- The outer wall of a powered hip box in a child's gait trainer. It joins the box to its vertical lift.
- Datum: hip axis; (forward, up) in mm.
- 20 mm hip axle at (0, 0).
- Gear motor on the inner face: M6 screws at 78 and 130 forward, each at −60 and 34.
- Lift guides on the outer face: M8 screws from outside at 91 and 194 forward, each at −83 and −25. Lift pin on the outer face, its M8 screw from inside, at (139, 0); the lift pushes up on it 39 mm outboard of the plate.
- Box bars, M6 from outside: (11, 76.5), (−59, 25), (235, −99.5), (−32.5, 56), (236, 56), (−50.5, −99.5), (115, −99.5).
- Box cover: −72 to 260 forward, −109 to 86 up.
- Worst load: 500 N down, 178 mm inboard.
- A tower hides the plate from 5 forward on.
- Keep it light. 600 a year.

Everything meets in one flat plate, so axle, motor and guides keep their places from one drilling jig. At 600 a year a laser-cut blank needs no tool of its own.

The guides slide, so the lift alone holds the load up, 39 mm outboard of the plate. The moment on the guides is 500 N × (0.178 + 0.039) m = 109 N m. Over the guide screws' 58 mm of height that is about 1,870 N, or 940 N for each of two screws. The guides' M8 and the motor's M6 screws thread straight into the plate. At 8 mm thick, 6061-T6 gives an M8 a full diameter of thread, and no nuts are needed inside the crowded box.

The outline stands 2 mm outside the cover all round, which makes it 336 × 199. The axle's bore is reamed to 20 H7. The seven bar holes are plain 6.6, since those bars have their own threads.

Four windows with 10 mm corners take out about 0.2 kg. All lie at least 13 mm ahead of the hip axis, so the tower hides them.

The model, in CadQuery:

```python
"""Drive plate."""

import cadquery as cq

LIFT_DOWN = 150
ROD_X = (62, 213)
BLOCK_Z = 810
BLOCK_SCREW_X, BLOCK_SCREW_Z = 24, 29  # from the rod, and from the block's middle
BLOCK_SCREWS = [(x, BLOCK_Z + dz) for x in (ROD_X[0] + BLOCK_SCREW_X, ROD_X[1] - BLOCK_SCREW_X) for dz in (-BLOCK_SCREW_Z, BLOCK_SCREW_Z)]
LIFT_X = 134
LIFT_FOOT_Z = 459
LIFT_CLOSED = 255
LIFT_HEAD_Z = LIFT_FOOT_Z + LIFT_CLOSED + LIFT_DOWN
BOX_X, BOX_Z, BOX_TOP_R, BOX_LOW_R, COVER_T = (-77, 255), (755, 950), 20, 13.5, 1.5
DRIVE_T = 8
SPACER = 16
SPACERS = [(6, BOX_Z[1] - COVER_T - SPACER / 2), (-64, 889), (230, BOX_Z[0] + COVER_T + SPACER / 2)]
FLOOR_BLOCKS = [(x, SPACERS[2][1]) for x in (-55.5, 110)]
GUIDE_W = 45
GUIDE_Z = 920
GUIDES = [(x, GUIDE_Z) for x in (-37.5, BOX_X[1] - COVER_T - GUIDE_W / 2)]
DRIVE_WINDOWS = [(172, 901, 56, 42), (224, 842, 32, 108), (156, 802, 34, 66), (32, 796, 48, 44)]  # x, z, width, height
HIP_X, HIP_Z, CRANK_X, CRANK_Z = -5, 864, 85, 851
GEAR_SCREWS = [(x, z) for x in (-12, 40) for z in (-47, 47)]
BEARING = (20, 42, 12)
CLEAR = {3: 3.4, 4: 4.5, 5: 5.5, 6: 6.6, 8: 9, 10: 11, 12: 13.5}


def from_hip(x, z):
    return x - HIP_X, z - HIP_Z


def box_plate(grow, thickness):
    """The box's outline, grown all round, as a plate about the XZ plane."""
    return (
        cq.Workplane("XZ")
        .center(*from_hip(sum(BOX_X) / 2, sum(BOX_Z) / 2))
        .rect(BOX_X[1] - BOX_X[0] + 2 * grow, BOX_Z[1] - BOX_Z[0] + 2 * grow)
        .extrude(thickness / 2, both=True)
        .edges("|Y and <Z").fillet(BOX_LOW_R + grow)
        .edges("|Y and >Z").fillet(BOX_TOP_R + grow)
    )


plate = (
    box_plate(2, DRIVE_T)
    .copyWorkplane(cq.Workplane("XZ", origin=(0, -DRIVE_T / 2, 0)))
    .pushPoints([from_hip(x, z) for x, z in SPACERS + GUIDES + FLOOR_BLOCKS])
    .hole(CLEAR[6])
    .pushPoints([from_hip(CRANK_X + dx, CRANK_Z + dz) for dx, dz in GEAR_SCREWS])
    .hole(6)
    .pushPoints([from_hip(x, z) for x, z in BLOCK_SCREWS])
    .hole(8)
    .pushPoints([from_hip(LIFT_X, LIFT_HEAD_Z)])
    .hole(8.4)
    .pushPoints([(0, 0)])
    .hole(BEARING[0])  # H7 for the axle
)
for x, z, w, h in DRIVE_WINDOWS:  # they lighten it, and stay behind the tower at every height
    window = (
        cq.Workplane("XZ")
        .center(*from_hip(x, z))
        .rect(w, h)
        .extrude(DRIVE_T, both=True)
        .edges("|Y").fillet(10)
    )
    plate = plate.cut(window)

result = plate
```
